Each quadcopter has two of these folding arms, front left and rear right: 400,000 a year. Datum: pivot axis, x outward along the arm, heights from the floor, mm.

- Pivot: a 3.0 post between lugs at z 12.3 and 18.
- Folding: 130° anticlockwise seen from above, up to 134° at the rear. With all four arms folded, the rear ones rest at 124°.
- Open stop: a wall behind the pivot, its face on the arm's centreline at z 18 and overhanging by 8°, in a ring-shaped room of radius 2.2–4.1 at z 18, narrowing to 2.2–3.7 at z 20.2. Before the pivot, a cheek between the lugs meets the beam's clockwise flank at x 1.2–2.5, 3.75 from the centreline at z 12.3, widening to 3.85 at z 18.
- Detent: a sprung ridge, radius 2.4–3.7, 0.85 above the lower lug, 95° anticlockwise from the open arm.
- Motor: 7 x 16, axis at x 21.3, top at z 23.3, nose 2.4; 24 g thrust, 3.3 mN m stalled. It needs cooling air.
- Foot: snaps in below, at z 3.4.
- Propeller: underside z 24.8.
- Two 0.4 leads leave the motor's bottom and enter the body beside the pivot.

A guard may clip on outside the motor. One side action is allowed.

Flight loads are small: 24 g at 21.3 mm is 5 mN m. Knocks and the lead route decide the shape. I mould beam and pod in one piece of ABS.

The beam is 7.6 mm wide and open below, with walls of about 1 mm and a 1.1 mm roof over the leads. The motor enters its pod from below, and its thrust bears on the closed top. Three guide ribs centre it and three short crush ribs grip it. Cooling slots run out at the pod's top or mouth, so they need no slide, and the lower ones let the mouth spread for the foot.

A 4.9 mm bush surrounds the 3.3 mm bore. The leads pass it in a slanted tunnel, formed by the only slide, and wind on it as the arm folds. A dog 2.1 mm high meets the stop. Two notches beneath take the detent, the folded one wider. The pod carries a 5.8 mm wide guard seat.

CAD program (CadQuery, mm):

```python
"""Arm B. Front left and rear right: it folds anticlockwise."""

import math
import cadquery as cq

ARM_LENGTH = 21.3
REAR_FOLD = 134
REAR_STOWED = 124
WALL = 1.0
DECK_WALL = 1.1
DRAFT = 1
RIB_DRAFT = 0.5
SPLIT_Z = 18  # the shells meet level with the underside of the upper lugs
SHELF_Z = 12.3
CHEEK_END = 2.5  # of the wall between the lugs
HUB_BORE = 3.3
LEAD_IN = 0.3
DOG_R, DOG_HEIGHT, DOG_ANGLE, DOG_LEAN = (2.35, 3.75, 3.55), 2.1, 120, 8  # inside, foot and top of the dog that stops the open arm
DETENT_ANGLE, DETENT_FROM, DETENT_TO, DETENT_HEIGHT, DETENT_CREST, DETENT_PRELOAD = -95, 2.4, 3.7, 0.85, 0.2, 0.2
ARM_WIDTH, ARM_CHAMFER = 7.6, 0.8
ARM_BOTTOM, ARM_TOP = SHELF_Z + 0.25, SPLIT_Z - 0.05  # the detent presses the arm up against the upper lug
ARM_SPLIT = ARM_TOP - DECK_WALL  # the mould parts here, level with the roof of the wire channel
CHANNEL_FROM, CHANNEL_WIDTH = 4.8, 5.4
HUB_SLOT_Z, HUB_SLOT_END = (13.6, 15.1), -0.9
BUSH_D, TUNNEL_WIDTH, TUNNEL_ANGLE = 4.9, 1.3, 25  # the wall round the bore, and the leads' tunnel past it
PEG_X, PEG_D, PEG_Z = 13.6, 2.4, 8.8
POD_R, POD_BOTTOM, POD_TOP, POD_EDGE = 4.7, 3.4, 24.3, 0.3
POD_SLOT, UPPER_SLOT_Z, LOWER_SLOT_Z = 1.5, 18.2, 10.3
GUIDE_X, GUIDE_GAP, GUIDE_Z = 15.6, 1.7, 4.4  # the two ribs between which the leads rise
SEAT_R, SEAT_WIDTH, SEAT_Z = 5.5, 5.8, (13, 15.9, 17.3)  # for a clip-on guard
FOOT_BEAD = 0.25
FOOT_BEAD_Z = (4.2, 4.35, 4.6, 5.5)
MOTOR_D = 7
MOTOR_LENGTH = 16
MOTOR_NOSE_D = 2.4
MOTOR_GRIP = 0.06
CRUSH = 0.2
GUIDE_R, CRUSH_R, CRUSH_LENGTH = 0.6, 0.3, 1.8
MOTOR_Z = POD_TOP - WALL - MOTOR_LENGTH


def tan(degrees):
    return math.tan(math.radians(degrees))


def turned(points, degrees):
    """Points of x and y, turned about the origin."""
    c, s = math.cos(math.radians(degrees)), math.sin(math.radians(degrees))
    return [(x * c - y * s, x * s + y * c) for x, y in points]


def revolved(points, angle=360):
    """A profile of x and z, revolved about the z axis."""
    return cq.Workplane("XZ").polyline(points).close().revolve(angle, (0, 0, 0), (0, 1, 0))


def drafted(outline, up, down):
    """A level outline drawn both up and down; it narrows by the draft as it goes."""
    upper, lower = [cq.Workplane(outline.val()).toPending().extrude(height, taper=DRAFT) for height in (up, -down)]
    return upper.union(lower)


def rib(x0, x1, y0, y1, tip, root):
    """A rib of that plan at its tip, which thickens toward its root."""
    thicker = 2 * abs(root - tip) * tan(RIB_DRAFT)
    return (
        cq.Workplane("XY", origin=((x0 + x1) / 2, (y0 + y1) / 2, root))
        .rect(x1 - x0 + thicker, y1 - y0 + thicker)
        .extrude(tip - root, taper=RIB_DRAFT)
    )


def boss(d, tip, root):
    """A round boss or core on the z axis, d across at its tip."""
    height = abs(root - tip)
    return cq.Workplane(
        obj=cq.Solid.makeCone(d / 2, d / 2 + height * tan(RIB_DRAFT), height, cq.Vector(0, 0, tip), cq.Vector(0, 0, root - tip))
    )


def pin(d, z0, z1):
    return cq.Workplane("XY", origin=(0, 0, z0)).circle(d / 2).extrude(z1 - z0)


def funnel(d, mouth, way, size=LEAD_IN):
    """The lead-in of a hole d across on the z axis; way is 1 if the hole leads up."""
    return cq.Workplane(
        obj=cq.Solid.makeCone(d / 2 + size, d / 2 - 0.1, size + 0.1, cq.Vector(0, 0, mouth), cq.Vector(0, 0, way))
    )


def detent(beyond=0.0, wider=0.0):
    """The ridge that lies across the way of a folding arm, along +x; lengthened and lowered, the notch for it."""
    crest, top = (DETENT_CREST + wider) / 2, SHELF_Z + DETENT_HEIGHT
    base = crest + DETENT_HEIGHT
    return (
        cq.Workplane("YZ")
        .workplane(offset=DETENT_FROM - beyond / 3)
        .polyline([(-base, SHELF_Z), (base, SHELF_Z), (crest, top), (-crest, top)])
        .close()
        .extrude(DETENT_TO - DETENT_FROM + beyond * 4 / 3)
    )


def stop_face():
    """Where the dog of the open arm meets the upper lug, behind the pivot. Its lean leads the shell in."""
    return cq.Plane(origin=(0, 0, ARM_TOP), xDir=(1, 0, 0), normal=(0, 1, -tan(DOG_LEAN)))


def pod_slots(tip, root):
    """Three slots round the pod, round at the tip."""
    slot = rib(MOTOR_D / 2 - 0.25, SEAT_R + 1, -POD_SLOT / 2, POD_SLOT / 2, tip, root)
    slot = slot.edges("|X").edges("<Z" if tip < root else ">Z").fillet(0.5)
    return [slot.rotate((0, 0, 0), (0, 0, 1), angle).translate((ARM_LENGTH, 0, 0)) for angle in (0, 120, 240)]


def hub_slot():
    """The way of the leads: a tunnel from the channel, outside the wall of the bore, and a groove round that wall, on which they wind as the arm folds."""
    (low, high), r, tip, far = HUB_SLOT_Z, BUSH_D / 2, CHANNEL_FROM + 0.5, -25
    lean = (tip - far) * tan(RIB_DRAFT)
    wedge = (
        cq.Workplane("XZ")
        .polyline([(far, low - lean), (tip, low), (tip, high), (far, high + lean)])
        .close()
        .extrude(15, both=True)
    )
    # along the tunnel
    mouth = turned([(CHEEK_END - 0.3, 3.1), (CHEEK_END - 0.3, 6)], TUNNEL_ANGLE)
    end = turned([(HUB_SLOT_END + 1, -4.5), (HUB_SLOT_END, -3.3), (HUB_SLOT_END, -2.2)], TUNNEL_ANGLE)
    slot = (
        cq.Workplane("XY")
        .polyline([(far, -8), *end, (0, 0), (0, r - 0.01), (tip, r + 0.06), (tip, r + TUNNEL_WIDTH - 0.06), *mouth, (far, 9)])
        .close()
        .extrude(ARM_TOP)
        .cut(pin(BUSH_D, 0, ARM_TOP))
        .intersect(wedge)
    )
    return slot.rotate((0, 0, 0), (0, 0, 1), -TUNNEL_ANGLE)


def foot_bead(play=0.0):
    """The groove in the pod's mouth; with play, the bead that snaps into it. Its underside is steep, and backs the motor while a propeller is pressed on."""
    shoulder, low, high, top = FOOT_BEAD_Z
    r = MOTOR_D / 2 + (POD_TOP - WALL - shoulder) * tan(RIB_DRAFT) - play
    under = shoulder - 0.1 * (low - shoulder) / FOOT_BEAD
    return revolved([(0, under), (r - 0.1, under), (r + FOOT_BEAD, low), (r + FOOT_BEAD, high), (r - 0.1, top), (0, top)])


def motor_bore():
    """Drafted, with three straight ribs that guide the can and three short ones that it crushes"""
    bore = boss(MOTOR_D, POD_TOP - WALL, POD_BOTTOM)
    for tight, r, z, angle in ((MOTOR_GRIP, GUIDE_R, MOTOR_Z + 1, 60), (CRUSH, CRUSH_R, POD_TOP - WALL - CRUSH_LENGTH, 85)):
        bore = bore.cut(
            cq.Workplane("XY", origin=(0, 0, z))
            .polarArray((MOTOR_D - tight) / 2 + r, angle, 360, 3)
            .circle(r)
            .extrude(MOTOR_LENGTH)
        )
    return bore.union(foot_bead()).translate((ARM_LENGTH, 0, 0))


def make_arm_a():
    """Rear left and front right: it folds clockwise."""
    half = ARM_WIDTH / 2
    beam = (
        cq.Workplane("XY", origin=(0, 0, ARM_SPLIT))
        .moveTo(0, -half)
        .lineTo(ARM_LENGTH, -half)
        .lineTo(ARM_LENGTH, half)
        .lineTo(0, half)
        .threePointArc((-half, 0), (0, -half))
        .close()
    )

    pod = (
        revolved([
            (0, POD_BOTTOM),
            (POD_R - (ARM_SPLIT - POD_BOTTOM) * tan(RIB_DRAFT), POD_BOTTOM),
            (POD_R, ARM_SPLIT),
            (POD_R - (POD_TOP - ARM_SPLIT) * tan(RIB_DRAFT), POD_TOP),
            (0, POD_TOP),
        ])
        .faces("<Z or >Z")
        .edges()
        .fillet(POD_EDGE)
    )

    # an upturned U on the pod's outer side
    low, bar, top = SEAT_Z
    sides = cq.Workplane("XY", origin=(1 + SEAT_R / 2, 0, ARM_SPLIT)).rect(SEAT_R, SEAT_WIDTH)
    seat = (
        revolved([(POD_R - 0.5, low), (POD_R + 0.4, low), (SEAT_R - 0.05, bar), (SEAT_R, ARM_SPLIT), (SEAT_R - 0.3, top), (POD_R - 0.5, top)])
        .intersect(drafted(sides, 1, 5))
        .cut(rib(1, SEAT_R + 1, WALL - SEAT_WIDTH / 2, SEAT_WIDTH / 2 - WALL, bar, low - 1))
    )

    # the open stop: the dog behind the pivot and the flank on the cheek before it make a couple
    inside, foot, top = DOG_R
    root = ARM_TOP - ARM_CHAMFER - 0.1
    dog = (
        revolved(
            [(inside, root), (foot, root), (foot, ARM_TOP), (top, ARM_TOP + DOG_HEIGHT), (inside + 0.03, ARM_TOP + DOG_HEIGHT)],
            DOG_ANGLE + 10,
        )
        .rotate((0, 0, 0), (0, 0, 1), 180 - DOG_ANGLE)
        .intersect(cq.Workplane(stop_face()).rect(20, 20).extrude(10))
    )

    arm = (
        drafted(beam, ARM_TOP - ARM_SPLIT, ARM_SPLIT - ARM_BOTTOM)
        .faces(">Z")
        .edges()
        .chamfer(ARM_CHAMFER)
        .union(dog)
        .cut(rib(CHANNEL_FROM, ARM_LENGTH, -CHANNEL_WIDTH / 2, CHANNEL_WIDTH / 2, ARM_SPLIT, ARM_BOTTOM))
        .union(pod.translate((ARM_LENGTH, 0, 0)))
        .union(seat.translate((ARM_LENGTH, 0, 0)))
    )
    for side in (1, -1):
        y0, y1 = sorted((side * GUIDE_GAP / 2, side * (GUIDE_GAP / 2 + 0.9)))
        arm = arm.union(rib(GUIDE_X, ARM_LENGTH - 3, y0, y1, GUIDE_Z, ARM_SPLIT + 0.5))
    peg = boss(PEG_D, PEG_Z, ARM_SPLIT + 0.5).faces("<Z").edges().fillet(0.5)
    arm = arm.union(peg.translate((PEG_X, 0, 0)))

    arm = (
        arm.cut(motor_bore())
        .cut(hub_slot())
        .cut(pin(HUB_BORE, ARM_BOTTOM, ARM_TOP))
        .cut(funnel(HUB_BORE, ARM_BOTTOM, 1))
    )
    for slot in pod_slots(UPPER_SLOT_Z, POD_TOP + 1) + pod_slots(LOWER_SLOT_Z, POD_BOTTOM - 1):
        arm = arm.cut(slot)
    arm = arm.cut(rib(GUIDE_X - 1, ARM_LENGTH, -POD_SLOT / 2 + 0.05, POD_SLOT / 2 - 0.05, MOTOR_Z + 1, POD_BOTTOM - 1))  # lets the leads out
    arm = arm.cut(pin(MOTOR_NOSE_D + 0.4, ARM_SPLIT, POD_TOP).translate((ARM_LENGTH, 0, 0)))
    for first, last in ((0, 0), (REAR_STOWED, REAR_FOLD)):  # a notch for open, and a wider one for folded
        notch = detent(0.6, math.radians(last - first) * DETENT_TO)
        arm = arm.cut(
            notch.rotate((0, 0, 0), (0, 0, 1), DETENT_ANGLE + (first + last) / 2).translate((0, 0, -DETENT_PRELOAD))
        )
    return arm


result = make_arm_a().mirror("XZ")
```
